Each finger of a prosthetic hand ends in a rubber tip. This segment joins that tip to the finger's middle joint. Datum: the joint's axis; x toward the tip, z to the back of the finger, y toward the little finger, in mm.

- First segment: a fork 10.4 wide inside, a 2.5 pin through it, a window 6.6 wide in its back, and a square end at x 6.2. The finger is 15 wide.
- Coupling link: 1.5 thick, centred at y 1.95, on a 2 mm pin at (3.83, −3.21). It bends this segment by up to 104° toward the palm.
- Fingertip: seat at (19.5, −1.2), turned 20° toward the palm. It has a tang 7.5 long, 6 wide and 5 high, with a 2.2 tapping screw 4 behind the seat, driven from the palm side.

The straight joint must stop by itself: someone leaning on the finger pushes the tip back with 50 N, 38 mm from the axis. Sweat and knocks are normal. 480 a year.

The segment combines a tongue, a link slot, a tang pocket and a rounded skin. Printed PA12 makes all of it in one piece, and the two pin holes are drilled and reamed afterwards because a printed hole is neither round enough nor well enough placed for a joint.

A 10 mm tongue fills the fork and turns on the 2.5 mm pin in a 2.53 mm hole. A slot 1.9 mm wide takes the link. A 6 mm rib fills the front of the first segment's window. Behind it the window stays open on the back of the straight finger, from x −8.5 to −4.7, and sweat can get in there.

The stop is a shoulder above z 2.5 that butts on the first segment's square end. Leaning gives 50 × 38 = 1.9 N m, or about 440 N at 4.3 mm from the axis. On roughly 17 mm² that is 26 MPa, which nylon bears. Below the shoulder the face stands back 0.5 mm and then slopes away, to clear the bend.

Printing holds only about 0.2 mm. A shoulder that far back would leave the load to the coupling link, which pulls 2.4 mm from the axis: 1.9 N m is 800 N there, or 49 MPa on the nylon round its 2 mm pin, which is too much. The link's pin hole matters as much: 0.2 mm too far forward, it draws the link tight about 5° before the joint is straight, and the shoulder never meets. A reamer would only follow a printed hole. So print the segment without its two pin holes, and drill and ream both through one jig, the link's hole within 0.02 mm of its place from the joint's axis. Print the shoulder 0.3 mm proud, and after reaming trim it to x 6.22, +0/−0.05 mm, measured from the axis of the 2.53 mm hole.

The tang's pocket has 0.2 mm of play on each side, and the screw's head is sunk.

The model, in CadQuery:

```python
"""Outer segment."""

import math
import cadquery as cq

BOND = 0.02  # gap between the stop's shoulder and the first segment's square end


def polar(r, angle):
    return r * math.cos(math.radians(angle)), r * math.sin(math.radians(angle))


FINGER_R = 6.2
WINDOW_W = 6.6
MIDDLE_PIN = 2.5
LINK_PIN = 2
STOP_SHOULDER = 2.5  # above this height the straight outer segment butts on the first one's square end
ROCKER_AT = polar(5, -40)
COUPLER_Y = 1.2
COUPLER_T = 1.5
OUTER = [(3, -7.3, 7.3, -6.2, 6.2, (6, 3.5)), (10, -7.4, 7.4, -6.6, 6.4, (4, 3)), (16, -7.2, 7.2, -7, 6, 2.6), (23, -7, 7, -8.6, 4.6, 2.5)]
TONGUE_W, TONGUE_R, ROCKER_LOBE, TIP_AT, TIP_BEND = 10, 4.7, 2.8, (19.5, -1.2), 20
TANG = (7.5, 6, 5)
TIP_SCREW_X = -4
TIP_SCREW_SEAT = -4.2

TIP_PLACE = cq.Plane(cq.Location((TIP_AT[0], 0, TIP_AT[1]), (0, TIP_BEND, 0)))


def belt(*discs):
    """The side outline of a belt that runs anticlockwise round discs (x, z, radius); a radius of 0 is a sharp corner."""
    runs = []
    for (ax, ay, ra), (bx, by, rb) in zip(discs, discs[1:] + discs[:1]):
        out = math.atan2(by - ay, bx - ax) - math.acos((ra - rb) / math.hypot(bx - ax, by - ay))
        c, s = math.cos(out), math.sin(out)
        runs.append(((ax + ra * c, ay + ra * s), (bx + rb * c, by + rb * s)))
    rim = cq.Workplane("XZ").moveTo(*runs[0][0])
    for (_, q), (r, _) in zip(runs, runs[1:] + runs[:1]):
        rim = rim.lineTo(*q)
        if math.dist(q, r) > 1e-6:
            rim = rim.tangentArcPoint(r, relative=False)
    return rim.close()


def spaced(fine, count):
    """count + 1 points at even steps along a finely divided curve."""
    run = [0]
    for a, b in zip(fine, fine[1:]):
        run.append(run[-1] + (b - a).Length)
    out, i = [fine[0]], 0
    for k in range(1, count):
        s = run[-1] * k / count
        while run[i + 1] <= s:
            i += 1
        out.append(fine[i] + (fine[i + 1] - fine[i]) * ((s - run[i]) / (run[i + 1] - run[i])))
    return [*out, fine[-1]]


def arch(points, up):
    step = (points[1] - points[0]).Length
    tangents = [cq.Vector(0, 0, s * up * step) for s in (1, -1)]
    return cq.Edge.makeSpline(points, tangents=tangents, parameters=list(range(len(points))), scale=False)


def section(x, y0, y1, z0, z1, n, mid):
    """The outline at x: a fullness of 2 is an ellipse, 6 nearly square."""
    y, half, arches = (y0 + y1) / 2, (y1 - y0) / 2, []
    for high, power in zip((z1 - mid, z0 - mid), n):
        turns = [polar(1, k * 180 / 400) for k in range(1, 400)]
        fine = [cq.Vector(x, y + half * math.copysign(abs(c) ** (2 / power), c), mid + high * s ** (2 / power)) for c, s in turns]
        arches.append(arch(spaced([cq.Vector(x, y1, mid), *fine, cq.Vector(x, y0, mid)], 16), math.copysign(1, high)))
    return cq.Wire.assembleEdges(arches)


def even(rows, count=22):
    """Rows at even steps, on curves that pass through the given ones and never overshoot them."""
    flat = [(*r[:5], *(r[5] if isinstance(r[5], tuple) else (r[5], r[5])), r[6]) for r in rows]
    steps = [math.hypot(b[0] - a[0], max(abs(v - u) for u, v in zip(a[1:5], b[1:5]))) for a, b in zip(flat, flat[1:])]
    rates = [[(v - u) / h for u, v in zip(a, b)] for a, b, h in zip(flat, flat[1:], steps)]
    slopes = [rates[0], *([2 * p * q / (p + q) if p * q > 0 else 0 for p, q in zip(a, b)] for a, b in zip(rates, rates[1:])), rates[-1]]
    out = []
    for i in range(count):
        s, k = i * sum(steps) / (count - 1), 0
        while k < len(steps) - 1 and s > steps[k]:
            s, k = s - steps[k], k + 1
        t, h = s / steps[k], steps[k]
        r = [(1 + 2 * t) * (1 - t) ** 2 * a + t * (1 - t) ** 2 * h * p + t * t * (3 - 2 * t) * b + t * t * (t - 1) * h * q for a, b, p, q in zip(flat[k], flat[k + 1], slopes[k], slopes[k + 1])]
        out.append((*r[:5], (r[5], r[6]), r[7]))
    return out


def body(rows):
    """A smooth solid along x."""
    rows = [(*r, (r[3] + r[4]) / 2) for r in rows]
    return cq.Solid.makeLoft([section(*r) for r in even(rows)])


def tip_socket(place, spare=0.3):
    """The pocket for a fingertip's tang, and the way of its screw from the palm side."""
    long, wide, high = TANG
    pocket = (
        cq.Workplane(place)
        .workplane(offset=-high / 2)
        .center((1 - long - spare) / 2, 0)
        .rect(long + spare + 1, wide + 0.4)
        .extrude(high + 0.3)
    )
    shank = cq.Workplane(place).center(TIP_SCREW_X, 0).circle(2.4 / 2).extrude(-15)
    head = cq.Workplane(place).workplane(offset=TIP_SCREW_SEAT).center(TIP_SCREW_X, 0).circle(4.6 / 2).extrude(-15)
    return pocket.union(shank).union(head)


clear, butt, rib = FINGER_R + 0.5, FINGER_R + BOND, WINDOW_W / 2 - 0.3

beyond_tip = cq.Workplane(TIP_PLACE).box(20, 40, 40, centered=(False, True, True))
joint_room = (
    cq.Workplane("XZ")
    .polyline([(-5, -10), (clear + 2.4, -10), (clear, 0), (clear, STOP_SHOULDER - 0.5), (butt, STOP_SHOULDER), (butt, 9), (-5, 9)])
    .close()
    .extrude(10, both=True)
)
tongue = belt((0, 0, TONGUE_R), (*ROCKER_AT, ROCKER_LOBE), (10, -5, 0), (10, TONGUE_R, 0)).extrude(TONGUE_W / 2, both=True)
# it fills the front of the first segment's window
window_rib = belt((0, FINGER_R - TONGUE_R - 0.1, TONGUE_R), (10, 0, 0), (10, FINGER_R - 0.1, 0)).extrude(rib, both=True)
coupler_slot = (
    cq.Workplane("XZ", origin=(0, COUPLER_Y - 0.2, 0))
    .polyline([(-8, -10), (7.6, -10), (7.6, 0.4), (-8, 2.5)])
    .close()
    .extrude(-(COUPLER_T + 0.4))
)
pin_holes = (
    cq.Workplane("XZ")
    .circle((MIDDLE_PIN + 0.03) / 2)
    .moveTo(*ROCKER_AT)
    .circle(LINK_PIN / 2)
    .extrude(TONGUE_W, both=True)
)

result = (
    cq.Workplane(obj=body(OUTER))
    .cut(beyond_tip)
    .cut(joint_room)
    .union(tongue)
    .union(window_rib)
    .cut(coupler_slot)
    .cut(tip_socket(TIP_PLACE))
    .cut(pin_holes)
)
```
